Cables lie in an open groove on the inside of each leg of a camera gimbal, right beside a turning ball. Something has to keep them in. Each gimbal has two legs, which makes 2,400 covers a year.

What it meets, measured from the ball's centre:
- the leg's inner face, curved at 42.6 mm radius from 4° to 45.6° off the roll axis
- the groove in that face, 3.4 mm wide and 2.6 mm deep, full of cable
- the ball, 41.5 mm in radius, which turns past and must never touch

It carries no load beyond the cables' own spring. It should come off for a repair without harming the leg, and stand rain and sun.

Only 1.1 mm separates leg and ball, so the cover has to be thin and lie on the face with no screw heads. I use a strip of 5052 sheet, 0.46 mm thick, which with 0.05 mm of adhesive film under it leaves 0.59 mm to the ball. This alloy bends readily and stands weather; it is anodised as well.

The strip is 8 mm wide. That gives 2.3 mm of contact on each side of the groove for an adhesive film, which can be peeled off for a repair. It runs from 5° to 45°, just inside the curved part of the face, and is about 30 mm long.

It is cut flat by laser and rolled to the leg's 42.6 mm radius, so the bond doesn't have to hold it bent. Plain ends and a constant width need no further work.

CAD program (build123d, mm):

```python
"""Wire cover."""

import math
from build123d import *

FORK_R = 42.6  # inner face, round the ball
STRIP_W, STRIP_T, STRIP_FROM, STRIP_TO = 8, 0.46, 5, 45


def polar(r, angle):
    return (r * math.cos(math.radians(angle)), r * math.sin(math.radians(angle)))


def sector(inner, outer, middle, half, plane=Plane.XY):
    """Part of a ring, half degrees to each side of middle."""
    with BuildSketch(plane) as part_ring:
        Circle(outer)
        Circle(inner, mode=Mode.SUBTRACT)
        Polygon((0, 0), *[polar(3 * outer, middle + half * k / 2) for k in range(-2, 3)], align=None, mode=Mode.INTERSECT)
    return part_ring.sketch


with BuildPart() as strip:
    extrude(sector(FORK_R - STRIP_T, FORK_R, 90 - (STRIP_FROM + STRIP_TO) / 2, (STRIP_TO - STRIP_FROM) / 2, Plane.XZ), amount=STRIP_W / 2, both=True)

result = strip.part
```
